An operator's push-button box stands on a steel table and has to lean 20° toward the operator, on two equal supports. The box is 92 mm deep from front to back and has one M4 screw over each support, at the middle of its depth; that point of its underside is 30 mm above the table. The table has two M6 threads for each support, 62 and 82 mm behind the point, where a key can reach them past the box. Expect a palm blow of 250 N on the emergency button, square to the box and in line with those screws; eight supports a year are needed.

Seen from the side, the support is a wedge with a tongue behind it, so I cut that profile by laser from 20 mm steel plate and stand it on edge. The edge on the table is ground, because a cut edge wouldn't sit flat. The piece is blackened.

The slope rises at 20° from 15 mm in front to 46 mm at the back and passes through the 30 mm point. It is about 89 mm long, nearly the depth of the box. An M4 thread, 9 mm deep and square to the slope, takes the box's screw.

The tongue is 10 mm high and runs back to 92 mm, with two 6.6 mm holes clear of the box. A blow square to the box meets the table 30 × tan 20° = 11 mm behind the datum. That is well inside the foot, which runs from 40 mm in front to 92 mm behind, so the box can't tip.

The part in CadQuery (millimetres):

```python
"""Button wedge. The button box leans on its slope, toward the operator.

The origin lies on the table, in one side of the plate; seen from that side, it is straight below the point where the box's screw enters the slope, which is 10 mm further in, at mid-thickness. x points to the back, y up.
"""

from math import cos, radians, sin, tan
import cadquery as cq

PITCH = {4: 0.7, 5: 0.8, 6: 1, 8: 1.25, 10: 1.5, 12: 1.75, 16: 2}
CLEAR = {4: 4.5, 5: 5.5, 6: 6.6, 8: 9, 10: 11, 16: 17.5}


def polar(r, angle):
    return r * cos(radians(angle)), r * sin(radians(angle))


TABLE_Z = 870
PLATE_T = 20
BUTTON_TILT = 20
BUTTON_BOX_AT = (-512, 25, 900)
WEDGE_SCREWS = (62, 82)


def tapped(plane, d, depth, pitch=None):
    """Blind threads, with the tap drill's hole under them."""
    pitch = pitch or PITCH[d]
    r, drilled = (d - pitch) / 2, depth + 2 * pitch
    return (
        cq.Workplane(plane)
        .polyline([(0, 0), (d / 2, 0), (d / 2, -depth), (r, -depth), (r, -drilled), (0, -drilled - 0.6 * r)])
        .close()
        .revolve(360, (0, 0), (0, 1))
    )


rise, slope = BUTTON_BOX_AT[2] - TABLE_Z, tan(radians(BUTTON_TILT))
wedge = (
    cq.Workplane("XY")
    .polyline([(-40, 0), (92, 0), (92, 10), (52, 10), (44, rise + 44 * slope), (-40, rise - 40 * slope)])
    .close()
    .extrude(PLATE_T)
    .edges(cq.selectors.NearestToPointSelector((52, 10, PLATE_T / 2)))
    .fillet(3)
)

screw_holes = (
    cq.Workplane("XZ", origin=(0, 10, PLATE_T / 2))
    .pushPoints([(x, 0) for x in WEDGE_SCREWS])
    .circle(CLEAR[6] / 2)
    .extrude(10)
)

# x runs up the slope, y out of it
on_slope = cq.Plane(origin=(0, rise, PLATE_T / 2), xDir=(*polar(1, BUTTON_TILT), 0), normal=(0, 0, 1))

result = wedge.cut(screw_holes).cut(tapped(on_slope, 4, 9))
```
